- Carries the drive of a wheeled pool cleaner, flooded with chlorinated water. 40,000 a year.
- Datum: floor under the drive shaft; x rearward, y right, z up (mm).
- Drive shaft along y, x 0, z 87.5: 19×6 bearings, outer faces at y 53 and −75.5. A 12 mm clip goes onto the shaft from above, at the right bearing's inner face.
- Gear shaft at x −47.05, z 77.5: 19×6 bearing, outer face at y −75.5; 16×5 bearing from y −39.5 to −34.5.
- Axles leave rightward at x −120 and 72.5, in blocks sliding on a face at z 81; screws at y 43.5, x 82, 44, −91.5, −129.5.
- Base posts, tops at z 78.5: (−72, −45.5), (60, −56), (−136, 29), (80, 21).
- Round the drive shaft turn an 85 mm turbine and an 82 mm gear, round the gear shaft a 78 mm gear, all between y −68 and −41. Their cover's 2 mm ears share the first two posts' screws.
- Suction tube's ears at (−15, ±29), z 108, each pulling up 37 N.
- A loose 35 mm square weight at (66, 46), top at z 61.5, must stay down.
- Upright tubes pass: 67 mm at (−41, 0), but only 63 mm across y below z 108; 38 mm at (24, 0).
- Loads: belts 102 N, gears 55 N.

The gears mesh only if the bearings keep their places in water, so the frame is one moulding in PBT-GF30, which is stiff and takes up little water. A 2.5 mm deck lies on the base's posts, inside walls that taper from 3 mm at the deck to 2 mm at the top.

The mould parts at the deck. A slide from each side forms the bearing seats, 0.06 mm under the bearings' size for a press fit. A wall inside closes off the gears' bay and carries the small bearing.

The tube's ears land on two posts, each tied by a web to the nearest wall, because 37 N pulls at their tops. Bosses under the deck give the axle blocks' screws depth. Two ribs under the rear block reach down to 0.3 mm above the weight and keep it in place without a fastener. Notches in the right wall let the stub axles through, with room to slide. A large opening in the deck clears the suction tube and feed pipe.

CAD program (build123d, mm):

```python
"""Frame."""

import itertools
import math
from build123d import *

DRAFT = 1
LEAST_DRAFT = 0.75
CORNER_R, ROOT_R = 1.2, 0.6  # inside corners between moulded walls, and at the roots of ribs and bosses
FAR = 400
TYRE_D = 175
AXLE_Z = TYRE_D / 2
FRONT_X, REAR_X = -120, 72.5
BODY_LEFT = -80.5
NOSE_X, NOSE_SLANT = -141, 28.5
QUARTER = [(70, BODY_LEFT), (100, -26.5)]  # the base's slanting rear face on the left side
THROAT_TOP = 118
COLLAR_H = 10
TUBE_SCREWS = [(-15, -29), (-15, 29)]
WEIGHT_L = 41
WEIGHT_Z = 20.5
DECK_Z, DECK_T, FRAME_WALL, FRAME_BOTTOM, FRAME_TOP, FRAME_NOSE_TOP = 81, 2.5, 3, 69, 116, 98
FRAME_LEFT, FRAME_RIGHT, FRAME_REAR, FRAME_SETBACK, BAY_Y, BAY_REAR = -75.5, 53, 89, 9, -37.5, 50
FRAME_CORNER_R, SHELF_CORNER, CROSS_WALL_T = 5, (-60, -52), 2.6  # the shelf ahead of the turbine takes a screw
FRAME_SCREWS = [(-72, -45.5), (60, -56), (-136, 29), (80, 21)]  # the first two also hold the turbine cover
BLOCK_Y = 43.5
BLOCK_SCREWS = (9.5, -28.5)
BLOCK_H = 9
BLOCK_SLIDE = 1.2
BLOCK_NOSE_D = 11
BLOCK_RIB_X = 6.5
BLOCK_RIB_Y = 27
BLOCK_RIB_T = 2.2
BRACE_FRONT, BRACE_Y, BRACE_TOP, BRACE_T = -55, 43, 106, 2.2  # the box rib on the right wall
FILLED_PILOT_D = 3.6
CLEAR_D = 4.6
BOSS_D = 8.6
SHORT_SCREW_L = 13
LONG_SCREW_L = 19
WASHER_T = 1
END_PLAY = 0.3  # above the weight, for the scatter of the mouldings
CLIP_D = 12
BEARING_PRESS = 0.06
BIG_BEARING, SMALL_BEARING = (19, 11.5, 6), (16, 10.6, 5)  # 698 and 688: outside, inner ring, width
SLOW_MODULE = 1
SLOW_PINION = 16
SLOW_WHEEL = 80
GEAR_CENTRES, GEAR_DIP = SLOW_MODULE * (SLOW_PINION + SLOW_WHEEL) / 2 + 0.1, 12
REAR = (1, 0, 0)
RIGHT = (0, 1, 0)
COMPOUND_X = -GEAR_CENTRES * math.cos(math.radians(GEAR_DIP))
COMPOUND_Z = AXLE_Z - GEAR_CENTRES * math.sin(math.radians(GEAR_DIP))
COLLAR_Z = THROAT_TOP - COLLAR_H


def tan(degrees):
    return math.tan(math.radians(degrees))


def outline(points):
    """A face through (x, y) corners; a third number rounds that corner."""
    corners = [Vector(p[0], p[1]) for p in points]
    runs = []
    for k, point in enumerate(points):
        here, before, after = corners[k], corners[k - 1], corners[(k + 1) % len(points)]
        if len(point) < 3 or point[2] <= 0:
            runs.append([here])
            continue
        back, on = (before - here).normalized(), (after - here).normalized()
        half = math.radians(back.get_angle(on)) / 2
        leg, sag = point[2] / math.tan(half), point[2] / math.sin(half) - point[2]
        runs.append([here + back * leg, here + (back + on).normalized() * sag, here + on * leg])
    edges = []
    for run, following in zip(runs, runs[1:] + runs[:1]):
        if len(run) == 3:
            edges.append(Edge.make_three_point_arc(*run))
        if (run[-1] - following[0]).length > 1e-6:
            edges.append(Edge.make_line(run[-1], following[0]))
    return Face(Wire(edges))


def handedness(points):
    """1 if the corners run anticlockwise, else -1."""
    return math.copysign(1, sum(a[0] * b[1] - a[1] * b[0] for a, b in zip(points, points[1:] + points[:1])))


def inset(points, by):
    """The same outline, so much further in."""
    corners = [Vector(p[0], p[1]) for p in points]
    hand = handedness(points)
    moved = []
    for k, point in enumerate(points):
        come, go = (corners[k] - corners[k - 1]).normalized(), (corners[(k + 1) % len(points)] - corners[k]).normalized()
        one, two = (Vector(-way.Y, way.X) * hand for way in (come, go))
        spot = corners[k] + (one + two) * (by / (1 + one.dot(two)))
        radius = max(point[2] - by * math.copysign(1, come.cross(go).Z * hand), 0.4) if len(point) > 2 else 0
        moved.append((spot.X, spot.Y, radius) if radius else (spot.X, spot.Y))
    return moved


def rectangle(x0, x1, y0, y1, r=0):
    return [(x, y, r) if r else (x, y) for x, y in ((x0, y0), (x1, y0), (x1, y1), (x0, y1))]


def block(shape, wide, narrow, draft=DRAFT, plane=Plane.XY, mode=Mode.ADD):
    """Extrudes an outline from the level "wide" of a plane to the level "narrow", with draft."""
    way = math.copysign(1, narrow - wide)
    start = plane.offset(wide)
    if isinstance(shape, list):
        shape = [(p[0], way * p[1], *p[2:]) for p in shape]
        shape = outline(shape if handedness(shape) > 0 else shape[::-1])
        start = Plane(start.origin, plane.x_dir, plane.z_dir * way)
    return extrude(start * shape, abs(narrow - wide), dir=plane.z_dir * way, taper=draft, mode=mode)


def spin(profile, plane=Plane.XY, mode=Mode.ADD, arc=360):
    """Revolves a (radius, height) outline about the normal of a plane."""
    face = Plane(plane.origin, plane.x_dir, -plane.y_dir) * (outline(profile) if isinstance(profile, list) else profile)
    return revolve(face, Axis(plane.origin, plane.z_dir), arc, mode=mode)


def peg(at, d, wide, narrow, draft=LEAST_DRAFT, plane=Plane.XY, mode=Mode.ADD):
    """A round boss, d across at the level "wide", with draft toward the level "narrow"."""
    axis = Plane(plane.from_local_coords((*at, 0)), plane.x_dir, plane.z_dir)
    return spin([(0, wide), (d / 2, wide), (d / 2 - abs(narrow - wide) * tan(draft), narrow), (0, narrow)], axis, mode)


def bore(at, d, mouth, end, draft=0, plane=Plane.XY):
    return peg(at, d, mouth, end, draft, plane, Mode.SUBTRACT)


def creases(part, hollow, among=None):
    """The edges of a body, or those among the given ones, where two faces meet sharply: its inside corners if hollow, else its outside ones."""
    sides = {}
    for face in part.faces():
        for edge in face.edges():
            if among is None or edge in among:
                sides.setdefault(edge, []).append(face)
    found = []
    for edge, faces in sides.items():
        middle = edge @ 0.5
        one, two = faces[0].normal_at(middle), faces[-1].normal_at(middle)
        if one.get_angle(two) > 20 and part.is_inside(middle + (one - two) * 0.05) == hollow:
            found.append(edge)
    return found


def rooted(body, features, r=ROOT_R):
    """A body with ribs or bosses on it, whose roots are rounded."""
    with BuildPart() as joined:
        add([body, *features])
        fillet(creases(joined.part, True, set(new_edges(body, *features, combined=joined.part))), r)
    return joined.part


def pocket(plan, mouth, floor, draft=DRAFT, r=CORNER_R):
    """The room of a moulded pocket, with the corners round its floor rounded."""
    with BuildPart() as room:
        block(plan, mouth, floor, draft)
        fillet(room.faces().sort_by(Axis.Z)[0 if floor < mouth else -1].edges(), r)
    return room.part


def facing(origin, way, across=None):
    """The plane at origin whose normal is way."""
    way = Vector(way).normalized()
    return Plane(origin, across or Vector(RIGHT).cross(way), way)


SIDE = Plane.XZ  # sketches in (x, z); its levels count toward the left, -y
END = Plane.YZ  # sketches in (y, z); its levels count toward the rear


def nose_x(y, back=0):
    """The slanting front edge at y, moved square to itself by back."""
    return NOSE_X - y * tan(NOSE_SLANT) + back / math.cos(math.radians(NOSE_SLANT))


DECK_MID = DECK_Z - DECK_T / 2
ROOM_CORNER_R = FRAME_CORNER_R - FRAME_WALL
FRAME_PLAN = [(x, y, FRAME_CORNER_R) for x, y in ((nose_x(FRAME_LEFT, FRAME_SETBACK), FRAME_LEFT), (QUARTER[0][0] - 3.5, FRAME_LEFT), (FRAME_REAR, -35), (FRAME_REAR, 33), (FRAME_REAR + 7, 40),
                                                  (FRAME_REAR + 7, FRAME_RIGHT), (nose_x(FRAME_RIGHT, FRAME_SETBACK), FRAME_RIGHT))]
FRAME_INSIDE = inset(FRAME_PLAN, FRAME_WALL)
DECK_HOLE = [(78, 0, 12), (40, BAY_Y + 3.7, 25), (-97, BAY_Y + 3.7, 32), (-97, 37, 32), (20, 37, 40)]
BLOCK_HOLES = [(x + hand * along, BLOCK_Y) for x, hand in ((REAR_X, 1), (FRONT_X, -1)) for along in BLOCK_SCREWS]
SHOULDER, BIG_SHOULDER_D, SMALL_SHOULDER_D, SHAFT_HOLE_D = 1.2, 17, 14, 11
POST_CORE_TOP = COLLAR_Z - SHORT_SCREW_L + 2
SMALL_LUG_Y = BAY_Y + FRAME_WALL + 1
SMALL_SEAT_Y = SMALL_LUG_Y - 1 - SMALL_BEARING[2]


def bearing_lug(x, z, r, y0, y1):
    """A boss round a bearing seat, with straight cheeks down or up to the parting at the deck."""
    with BuildPart() as lug:
        block(rectangle(x - r - 0.15, x + r + 0.15, y0, y1), DECK_MID, z + r + 1, LEAST_DRAFT)
        block(rectangle(x - r - 0.15, x + r + 0.15, y0, y1), DECK_MID, z - r - 1, LEAST_DRAFT)
        way = math.copysign(1, z - DECK_MID)
        cheeks = [(x - r, z + way * r, r - 0.5), (x + r, z + way * r, r - 0.5), (x + r + 0.3, DECK_MID), (x + r - 2.5, z - way * r, r - 4), (x - r + 2.5, z - way * r, r - 4), (x - r - 0.3, DECK_MID)]
        block(cheeks, -y0 + 1, -y1 - 1, 0, SIDE, Mode.INTERSECT)
    return lug.part


def bearing_seat(x, z, bearing, mouth, way, through):
    """A seat that opens at y = mouth and goes in toward way, then a hole of diameter through."""
    r, width = (bearing[0] - BEARING_PRESS) / 2, bearing[2]
    spin([(0, -0.5), (r + 0.5, -0.5), (r, 0.5), (r, width), (through / 2, width), (through / 2, width + SHOULDER + 1), (0, width + SHOULDER + 1)], facing((x, mouth, z), (0, way, 0), REAR), Mode.SUBTRACT)


def frame_corner(wall, y):
    """The corner of a room, where the inside of that wall of the frame reaches y."""
    (x0, y0, _), (x1, y1, _) = FRAME_INSIDE[wall], FRAME_INSIDE[(wall + 1) % len(FRAME_INSIDE)]
    return x0 + (x1 - x0) * (y - y0) / (y1 - y0), y, ROOM_CORNER_R


def frame_walls():
    """The walls round the bay for the gears and round the deck, which are drafted both ways from the parting."""
    bay = [*FRAME_INSIDE[:2], frame_corner(1, BAY_Y), frame_corner(-1, BAY_Y)]
    hold = [frame_corner(-1, BAY_Y + FRAME_WALL), (FRAME_REAR - FRAME_WALL, BAY_Y + FRAME_WALL, ROOM_CORNER_R), *FRAME_INSIDE[3:]]
    shelves = [rectangle(-FAR, *SHELF_CORNER, 0), rectangle(BAY_REAR - 1.5, FAR, -FAR, 0)]
    with BuildPart() as walls:
        for level, face in ((FRAME_TOP, DECK_Z), (FRAME_BOTTOM, DECK_Z - DECK_T)):
            flare = abs(level - DECK_MID) * tan(LEAST_DRAFT)
            with BuildPart(mode=Mode.PRIVATE) as room:
                add(pocket(inset(bay, -flare), level, face, LEAST_DRAFT))
                with BuildPart(mode=Mode.PRIVATE) as well:  # the bay is open between its two shelves
                    block(inset(bay, -flare), level, DECK_MID, LEAST_DRAFT)
                    for shelf in shelves:
                        block(shelf, DECK_MID, level, LEAST_DRAFT, mode=Mode.SUBTRACT)
                add(well.part)
            block(FRAME_PLAN, DECK_MID, level, LEAST_DRAFT)
            add([room.part, pocket(inset(hold, -flare), level, face, LEAST_DRAFT)], mode=Mode.SUBTRACT)
    return walls.part


big, small = BIG_BEARING[0] / 2 + 2.5, SMALL_BEARING[0] / 2 + 2.2
reach = BIG_BEARING[2] + SHOULDER
drive_lugs = [bearing_lug(0, AXLE_Z, big, FRAME_RIGHT - reach, FRAME_RIGHT - 0.5), bearing_lug(0, AXLE_Z, big, FRAME_LEFT + 0.5, FRAME_LEFT + reach)]
compound_lugs = [bearing_lug(COMPOUND_X, COMPOUND_Z, big, FRAME_LEFT + 0.02, FRAME_LEFT + reach), bearing_lug(COMPOUND_X, COMPOUND_Z, small, SMALL_SEAT_Y, SMALL_LUG_Y)]
cross_wall = block(rectangle(BAY_REAR, BAY_REAR + CROSS_WALL_T, FRAME_LEFT + 1.5, BAY_Y + 1.5), DECK_MID, FRAME_TOP, LEAST_DRAFT)
ribs = [block(rectangle(x + side * BLOCK_RIB_X - BLOCK_RIB_T / 2, x + side * BLOCK_RIB_X + BLOCK_RIB_T / 2, BLOCK_RIB_Y, FRAME_RIGHT - 1.5), DECK_MID, foot, LEAST_DRAFT)
        for (x, foot), side in itertools.product(((FRONT_X, FRAME_BOTTOM), (REAR_X, WEIGHT_Z + WEIGHT_L + END_PLAY)), (-1, 1))]  # under the axle blocks; the rear pair holds the weight down
bosses = [peg(at, BOSS_D, DECK_MID, DECK_Z + BLOCK_H + WASHER_T - LONG_SCREW_L - 1) for at in BLOCK_HOLES]
brace = rectangle(BRACE_FRONT, TUBE_SCREWS[1][0] + BRACE_T / 2, BRACE_Y, FRAME_RIGHT - 1)
box_rib = block(brace, DECK_MID, BRACE_TOP, LEAST_DRAFT)
box_room = pocket(rectangle(brace[0][0] + BRACE_T - 0.2, brace[1][0] - BRACE_T + 0.2, BRACE_Y + BRACE_T - 0.2, FRAME_RIGHT - FRAME_WALL + 0.2, ROOM_CORNER_R), BRACE_TOP + CORNER_R, DECK_Z, LEAST_DRAFT)
walls = rooted(rooted(frame_walls(), [cross_wall], CORNER_R), [*ribs, *bosses[1::2], box_rib, *drive_lugs])
with BuildPart() as frame:
    add([walls, *bosses[::2]])
    add(box_room, mode=Mode.SUBTRACT)
    block(DECK_HOLE, DECK_Z + CORNER_R, DECK_Z - DECK_T - CORNER_R, 0, mode=Mode.SUBTRACT)
    y = FRAME_SCREWS[1][1]
    block([(y - 5.6, DECK_Z), (y + 5.6, DECK_Z), (y + 6.4, FRAME_TOP + 1), (y - 6.4, FRAME_TOP + 1)], BAY_REAR - 2, BAY_REAR + 4, 0, END, Mode.SUBTRACT)  # for the cover's ear
    block([(-40, FRAME_TOP + 0.01), (-100, FRAME_NOSE_TOP), (-FAR, FRAME_NOSE_TOP), (-FAR, FAR), (-40, FAR)], -FAR, FAR, 0, SIDE, Mode.SUBTRACT)
    add(compound_lugs)
    for (x, y), wall in zip(TUBE_SCREWS, (BAY_Y + 1.5, BRACE_Y + 1)):  # posts for the vacuum tube's ears, each on a web to the nearest wall
        peg((x, y), BOSS_D + 0.8, DECK_MID, COLLAR_Z)
        block(rectangle(x - 1.5, x + 1.5, y, wall), DECK_MID, BRACE_TOP - 2, LEAST_DRAFT)
        bore((x, y), FILLED_PILOT_D, COLLAR_Z, POST_CORE_TOP)
        bore((x, y), FILLED_PILOT_D + 1.2, DECK_MID, POST_CORE_TOP, LEAST_DRAFT)
    for at in BLOCK_HOLES:
        bore(at, FILLED_PILOT_D, DECK_Z + 1, FRAME_BOTTOM)
    for at in FRAME_SCREWS:
        bore(at, CLEAR_D + 0.2, DECK_Z + 1, DECK_Z - DECK_T - 1)
    for x in (FRONT_X, REAR_X):  # notches for the noses of the axle blocks
        half = BLOCK_NOSE_D / 2 + BLOCK_SLIDE + 1
        block([(x - half, DECK_Z, 3), (x + half, DECK_Z, 3), (x + half + 1, FRAME_TOP + 1), (x - half - 1, FRAME_TOP + 1)], -FRAME_RIGHT - 1, -FRAME_RIGHT + FRAME_WALL + 2 * CORNER_R, 0, SIDE, Mode.SUBTRACT)
    bearing_seat(0, AXLE_Z, BIG_BEARING, FRAME_RIGHT, -1, BIG_SHOULDER_D)
    bearing_seat(0, AXLE_Z, BIG_BEARING, FRAME_LEFT, 1, BIG_SHOULDER_D)
    bearing_seat(COMPOUND_X, COMPOUND_Z, BIG_BEARING, FRAME_LEFT, 1, BIG_SHOULDER_D)
    bearing_seat(COMPOUND_X, COMPOUND_Z, SMALL_BEARING, SMALL_SEAT_Y, 1, SMALL_SHOULDER_D)
    block(rectangle(-CLIP_D / 2 - 0.6, CLIP_D / 2 + 0.6, FRAME_RIGHT - reach - 1, FRAME_RIGHT - BIG_BEARING[2] + 0.4), AXLE_Z + big + 1, AXLE_Z, LEAST_DRAFT, mode=Mode.SUBTRACT)  # the way in for a clip
    bore((0, AXLE_Z), SHAFT_HOLE_D, -BAY_Y + 1, -BAY_Y - FRAME_WALL - 1, plane=SIDE)

result = frame.part
```
